All cables from a robot's cabinet plug in at one panel on the back of its base. Measured from the base's centre line and the floor, six M5 threads lie at y = −86, 25 and 86, z = 13 and 113. The power socket is centred at y = 55, z = 63, with a flange 43 x 113 mm and M4 screws on 32 x 103; the signal socket is at y = −5, z = 63, with a flange 43 x 93 and screws on 32 x 83. Both flanges are 4 mm thick and take M4x8 screws. An M25 welding socket with flats 23 mm apart sits at (−57, 46), and an M16 gas coupling at (−57, 88). The panel must resist plugs being pulled and twisted, and seal on a gasket against dust. The yearly need is 500.

A flat plate does the whole job, so I laser-cut it from mild steel, tap it and powder-coat it. It measures 190 x 118 mm, which leaves 2.5 mm above and below the taller socket's flange.

The sockets' screws have to hold in the plate itself. An M4x8 passes the 4 mm flange and leaves 4 mm of thread, so I take 4.76 mm sheet, and these two sockets need no nuts behind.

The openings are 36 x 86 and 36 x 66 mm, so the two sockets cannot be swapped. The middle pair of M5 screws stands in the 17 mm gap between the flanges and presses the gasket where the plate would otherwise bow. The welding socket's hole is 25.4 mm with flats 23.4 mm apart. The flats take the twist when its plug is locked, so the nut does not have to.

The powder coat and the gasket insulate the plate from the base, so a live wire that came loose behind it could make it live. I therefore have a spot 12 mm across masked from the coat on the outer face, round the corner M5 hole at y = 86, z = 13. That screw gets a serrated lock washer, 10 mm across, which bites into the bare steel and earths the plate to the base. The screw goes in without thread locker, which could insulate its thread, and a dab of lacquer afterwards keeps rust off the bare rim round the washer.

The part in FreeCAD (millimetres):

```python
"""Connector plate, drawn lying flat: x is the brief's y, y is its height z above the floor, and the outer face is at z = 0."""

import FreeCAD as App
import Part
from FreeCAD import Vector


def round_corners(prism, r):
    """The prism with its upright edges rounded."""
    return prism.makeFillet(r, [e for e in prism.Edges if e.BoundBox.ZLength > THICK_PLATE / 2])


def oblong(u0, u1, v0, v1, r):
    return round_corners(Part.makeBox(u1 - u0, v1 - v0, THICK_PLATE, Vector(u0, v0, 0)), r)


THICK_PLATE = 4.76
CLEAR = {3: 3.4, 4: 4.5, 5: 5.5, 6: 6.6, 8: 9, 10: 11, 12: 13.5, 16: 18}

PANEL_THREADS = [(y, z) for y in (-86, 25, 86) for z in (13, 113)]
PANEL = oblong(-95, 95, 4, 122, 6)
PANEL_Z, POWER_Y, SIGNAL_Y, WELD_SPOT, GAS_SPOT = 63, 55, -5, (-57, 46), (-57, 88)
HOUSINGS = {POWER_Y: 103, SIGNAL_Y: 83}  # between the screws of the size 16 B and 10 B bulkhead housings, whose plugs can't be swapped
WELD_THREAD = 25
WELD_FLAT = 11.5


def pierce(spots, d):
    return [Part.makeCylinder(d / 2, THICK_PLATE, Vector(u, v, 0)) for u, v in spots]


def housing_spots(span):
    return [(u, v * span / 2) for u in (-16, 16) for v in (-1, 1)]


PANEL_TAPS = [(y + u, PANEL_Z + v) for y, span in HOUSINGS.items() for u, v in housing_spots(span)]

holes = []
for y, span in HOUSINGS.items():
    height = span - 17
    holes.append(oblong(y - 18, y + 18, PANEL_Z - height / 2, PANEL_Z + height / 2, 3))

width = 2 * WELD_FLAT + 0.4
keyed = Part.makeCylinder(WELD_THREAD / 2 + 0.2, THICK_PLATE)
keyed = keyed.common(Part.makeBox(width, 2 * WELD_THREAD, THICK_PLATE + 2, Vector(-width / 2, -WELD_THREAD, -1)))
keyed = round_corners(keyed, 1)
holes.append(keyed.translated(Vector(*WELD_SPOT, 0)))

holes += pierce([GAS_SPOT], 16.4)
holes += pierce(PANEL_THREADS, CLEAR[5])  # the one at (86, 13) earths the plate: mask 12 across round it from the coat, on the outer face
holes += pierce(PANEL_TAPS, 4)

plate = PANEL.cut(holes)

result = plate
Part.show(result)
```
